The cover encloses the motors and belts of a robot's outer link. x counts from the elbow axis toward the tool, z from the link's rim.

- Seat: an upstand 14 mm high, from x = -85 to 536, at most 162 wide. M4 threads at z = 8: one at the tail, and one on each flank at x = 290 and 440.
- Tallest motor: x = 274, up to z = 207.
- Tool shaft: x = 450. A bracket on it turns within 41.5 mm radius, down to z = 111. Below it a 50 mm collar dips to z = 92.
- A 50 mm nut turns there up to z = 82, over screw heads at z = 61. Fingers must not reach the belts below.
- On top: a lid 100 x 72 at x = 45, a panel 160 x 72 at x = 215; 2.9 mm tapping screws 7 mm in from the corners.
- Fast swings; 5 to 40 °C; flame-retardant. 800 a year.

A deep shell with bosses inside suits injection moulding. Thermoforming would leave out the bosses and the inner guard. The ABS wall is 3 mm, with 1.5° of draft on the flanks. Plain ABS burns, so the grade is a flame-retardant one, V-0.

The roof is 223 mm high, 13 mm clear of the tallest motor inside. Toward the tool it falls away into a trough, 90 mm wide at its floor, where the bracket turns with 3.5 mm to spare. A 57 mm eye in this floor admits the collar. Its wall runs on down round the nut to z = 64, 3 mm above the screw heads, and keeps fingers out.

The five side holes are drilled in a jig, so the mould needs no slides for them. The tail hole, 4.5 mm, locates the cover. The flank holes are 7.5 mm under washers: over 529 mm and 20 K, ABS grows about 0.6 mm more than aluminium. Pads 0.8 mm thick inside each hole bear on the upstand.

The model, in CadQuery:

```python
"""Cover. x counts from the elbow axis; z = 0 lies 437 below the link's rim."""

from math import cos, radians, sin, tan
import cadquery as cq

OUTER = 450
CLEAR = {3: 3.4, 4: 4.5, 5: 5.5, 6: 6.6, 8: 9, 10: 11, 16: 18}
DRAFT = 1.5
RIM = 437
COVER_PLAN = [(-89, 76, 66), (140, 90, 2000), (543, 58, 46)]
COVER_WALL, CREASE_R, COVER_TOP, ROOF_LEAN, ROOF_R = 3, 14, 660, 17, 12
CROWN_PLAN, CROWN_Z = [(-84, 70, 60), (230, 87, 400), (547, 62.5, 51)], 575  # the crown stands back from a ledge, which runs out on the flanks
LEDGE, LEDGE_FALL, LEDGE_R = 622, 3, 6  # its height over the elbow, its slope toward the nose, and its blend
BROW, SLOPE_R, NAPE, NAPE_R = 300, 330, -10, 150  # the roof falls in arcs to nose and tail
TROUGH_Z, TROUGH, QUILL_EYE = 545, 90, 57  # at the bottom of the stroke the hose bracket turns in the trough
GUARD_Z = 501  # the eye runs on down round the screw nut, and keeps fingers from the belts
COVER_ROOT, BOSS_ROOT, ROOF_BOSS = COVER_WALL / 2, COVER_WALL / 4, 7  # the radii between walls and at a screw boss, and that boss
SERVICE_X, SERVICE = 215, (160, 72)
LID_X, LID = 45, (100, 72)
COVER_SCREW_Z = RIM + 8
COVER_PAD = (14, 0.8, 50)  # inside each screw hole, to bear on the upstand: width, thickness at the rim, run-out
FLANK_HOLE = 7.5


def shifted(places, x, y=0):
    return [(u + x, v + y) for u, v in places]


def corners(size, inset):
    return [(x * (size[0] / 2 - inset), y * (size[1] / 2 - inset)) for x in (-1, 1) for y in (-1, 1)]


def plan(rows, z, inset=0):
    """A symmetric outline at height z, through rows of x, half width and corner radius."""
    points = [(x, -y, 0) for x, y, r in rows] + [(x, y, 0) for x, y, r in rows[::-1]]
    face = cq.Face.makeFromWires(cq.Wire.makePolygon(points, close=True))
    for x, y, r in rows:
        face = face.fillet2D(r, [v for v in face.Vertices() if abs(v.X - x) + abs(abs(v.Y) - y) < 0.01])
    outline = face.outerWire()
    if inset:
        outline = outline.offset2D(-inset)[0]
    return cq.Workplane(origin=(0, 0, z)).add(outline.translate(cq.Vector(0, 0, z))).toPending()


def bullet(r, length, z):
    """A half circle about the quill with straight sides that run on toward the nose."""
    return (
        cq.Workplane(origin=(OUTER, 0, z))
        .moveTo(length, -r)
        .lineTo(length, r)
        .lineTo(0, r)
        .threePointArc((-r, 0), (0, -r))
        .close()
        .val()
    )


def seam(part, a, b):
    """The edges of a part where the surfaces of a and b meet."""
    skins = [a.shells().val(), b.shells().val()]
    edges = []
    for e in part.edges().vals():
        middle = cq.Vertex.makeVertex(*e.positionAt(0.5).toTuple())
        if all(middle.distance(skin) < 0.01 for skin in skins):
            edges.append(e)
    return edges


def cover_screws():
    """Planes on the cover's outside, one for each screw: the tail, and two on each flank."""
    (tail, *_), (x0, y0, _), (x1, y1, _) = COVER_PLAN
    slope, lean = (y0 - y1) / (x1 - x0), tan(radians(DRAFT))
    spots = [((tail, 0), (-1, 0))] + [((x, s * (y0 - slope * (x - x0))), (slope, s)) for x in (290, 440) for s in (-1, 1)]
    planes = []
    for (x, y), way in spots:
        out = cq.Vector(*way, 0).normalized()
        origin = cq.Vector(x, y, COVER_SCREW_Z) - out * (lean * (COVER_SCREW_Z - RIM))
        planes.append(cq.Plane(origin=origin, normal=out + cq.Vector(0, 0, lean)))
    return planes


def ledge_step(inset):
    """The room over the ledge, round the crown."""
    fall = radians(LEDGE_FALL)
    floor = cq.Plane(origin=(0, 0, LEDGE - inset), xDir=(cos(fall), 0, -sin(fall)), normal=(sin(fall), 0, cos(fall)))
    crown = plan(CROWN_PLAN, CROWN_Z, inset).extrude(COVER_TOP + 10 - CROWN_Z, taper=ROOF_LEAN)
    step = cq.Workplane(floor).rect(4 * OUTER, OUTER).extrude(COVER_TOP - CROWN_Z).cut(crown)
    ledge = step.faces(cq.selectors.DirectionMinMaxSelector(floor.zDir, False)).val()
    return step.newObject(ledge.innerWires()[0].Edges()).fillet(LEDGE_R + inset)


def hood(inset):
    """Upright flanks, a crease, a ledge round the tail, a leaning roof that falls to the nose, and a trough round the quill."""
    top, r, step = COVER_TOP - inset, SLOPE_R - inset, ledge_step(inset)

    z0, z1 = TROUGH_Z - inset, COVER_TOP + 5
    wide = TROUGH / 2 + inset
    trough = cq.Workplane(
        obj=cq.Solid.makeLoft([bullet(wide, 150, z0), bullet(wide + (z1 - z0) * tan(radians(3)), 150, z1)])
    )
    trough = trough.faces("<Z").edges("not >X").fillet(2 + inset)

    flanks = plan(COVER_PLAN, RIM, inset).extrude(COVER_TOP + 5 - RIM, taper=DRAFT)
    body = flanks.cut(step)
    crease = [e for e in seam(body, flanks, step) if e.Center().z < COVER_TOP]
    body = body.newObject(crease).fillet(CREASE_R - inset)

    def slope(angle):
        return BROW + r * cos(radians(angle)), top - r + r * sin(radians(angle))

    def nape(angle):
        n = NAPE_R - inset
        return NAPE + n * cos(radians(angle)), COVER_TOP - NAPE_R + n * sin(radians(angle))

    profile = (
        cq.Workplane("XZ")
        .moveTo(*slope(30))
        .threePointArc(slope(60), (BROW, top))
        .lineTo(NAPE, top)
        .threePointArc(nape(110), nape(130))
        .lineTo(nape(130)[0], RIM)
        .lineTo(slope(30)[0], RIM)
        .close()
        .extrude(100, both=True)
    )
    body = body.intersect(profile)
    roof = [f for f in body.faces().vals() if f.normalAt().z > 0.6]
    edges = [e for f in roof for e in f.Edges()]
    body = body.newObject([e for e in edges if sum(e.isSame(o) for o in edges) == 1]).fillet(ROOF_R - inset)

    part = body.cut(trough)
    if inset:
        part = part.newObject(seam(part, body, trough)).fillet(COVER_ROOT)
    return part


ROOF_SCREWS = shifted(corners(SERVICE, 7), SERVICE_X) + shifted(corners(LID, 7), LID_X)


def cover_outside():
    part = hood(0)
    for x, (w, h) in ((SERVICE_X, SERVICE), (LID_X, LID)):
        window = cq.Sketch().rect(w - 28, h - 16).vertices().fillet(6)
        part = part.cut(cq.Workplane(origin=(x, 0, COVER_TOP)).placeSketch(window).extrude(-COVER_WALL, taper=3))
    eye = cq.Workplane(origin=(OUTER, 0, TROUGH_Z)).circle(QUILL_EYE / 2).extrude(GUARD_Z - TROUGH_Z, taper=1)
    return part.cut(eye)


def cover_inside():
    wide, thick, high = COVER_PAD
    pads = (
        cq.Workplane(origin=(0, 0, RIM))
        .pushPoints([(plane.origin.x, plane.origin.y) for plane in cover_screws()])
        .rect(wide, wide)
        .extrude(high)
        .cut(plan(COVER_PLAN, RIM, COVER_WALL + thick).extrude(high, taper=0.5))
    )
    eye = (
        cq.Workplane(origin=(OUTER, 0, TROUGH_Z))
        .circle(QUILL_EYE / 2 + COVER_WALL)
        .extrude(GUARD_Z - TROUGH_Z, taper=DRAFT)
    )
    part = hood(COVER_WALL).cut(pads).cut(eye)
    part = part.edges(cq.selectors.NearestToPointSelector((OUTER, 0, TROUGH_Z - COVER_WALL))).fillet(COVER_ROOT)

    ceiling = COVER_TOP - COVER_WALL
    bosses = (
        cq.Workplane(origin=(0, 0, ceiling))
        .pushPoints(ROOF_SCREWS)
        .circle(ROOF_BOSS / 2)
        .extrude(COVER_TOP - 10 - ceiling, taper=1)
    )
    part = part.cut(bosses)
    rims = [
        e
        for e in part.edges("%CIRCLE").vals()
        if abs(e.Center().z - ceiling) < 0.01 and abs(2 * e.radius() - ROOF_BOSS) < 0.01
    ]
    part = part.newObject(rims).fillet(BOSS_ROOT)
    pilots = cq.Workplane(origin=(0, 0, COVER_TOP - 10)).pushPoints(ROOF_SCREWS).circle(1.2).extrude(10, taper=0.6)
    return part.union(pilots)


part = cover_outside().cut(cover_inside())
for k, plane in enumerate(cover_screws()):
    d = FLANK_HOLE if k else CLEAR[4]
    part = part.cut(cq.Workplane(plane).workplane(offset=1).circle(d / 2).extrude(-COVER_WALL - 2))

result = part
```
